A plastic hood covers the power board of a spraying drone. A lead leaves through a notch in each side wall, and the rest of that notch must be closed against splashes and dust. Datum: the middle of the notch at the hood's lower rim.

- Notch: about 10 mm wide at the rim, narrowing to 8 mm, and 12.5 mm high.
- Lead: 4 mm round, its centre 8 mm above the rim.
- Below the rim lies a soft gasket, which the closure must meet.
- It stays on the hood's inner face when the hood is lifted, and goes down with it over leads that are already plugged in.
- The whole enclosure is to reach IP54.
- 1,000 a year.

The closure has to give way to a lead that is never quite in place, so it is soft: a square of 3 mm self-adhesive foam, cut on a steel-rule die.

It measures 15 x 15 mm. That laps the notch by at least 2.5 mm at the sides and top, which is the strip that sticks to the hood. The lower edge is flush with the rim, so closing the hood sets it on the gasket and leaves no gap below.

The hole is 8 mm up, in line with the lead, and 3 mm wide. At 4 mm, the lead's own size, it would only touch the jacket, and a lead 0.5 mm off centre would leave a gap of 0.5 mm on one side. At 3 mm the foam is squeezed by 0.5 mm all round, and still touches a lead that lies that far off. A knife slit from the hole to the lower edge, not drawn, lets the lead in. Whether foam this narrow keeps out spray is for the enclosure's splash test to show.

The part in OpenSCAD (millimetres):

```openscad
// Side seal.

$fn = 96;

ARM_Z = 340;
BAY = 50;
BAY_FLOOR = ARM_Z - BAY / 2;
BOARD_THICK = 2;
BOARD_SPACER = 5;
BOARD_TOP = BAY_FLOOR + BOARD_SPACER + BOARD_THICK;
PUMP_PLUG = [26, 10.2, 6];
TWIN_LEAD = 4;
LEAD_SQUEEZE = 0.5;  // of the foam, all round the lead
FOAM = 3;
FOAM_SEAT = 2;
HOOD_RIM = BAY_FLOOR + FOAM_SEAT;
SIDE_SEAL = [15, 15];
SIDE_Z = BOARD_TOP + PUMP_PLUG[2] / 2;
SIDE_SEAL_HOLES = [[0, SIDE_Z - HOOD_RIM, TWIN_LEAD - 2 * LEAD_SQUEEZE]];  // x, y, diameter

module seal(size, holes) {
    linear_extrude(height = FOAM)
        difference() {
            translate([-size[0] / 2, 0])
                square(size);
            for (h = holes)
                translate([h[0], h[1]])
                    circle(d = h[2]);
        }
}

seal(SIDE_SEAL, SIDE_SEAL_HOLES);
```
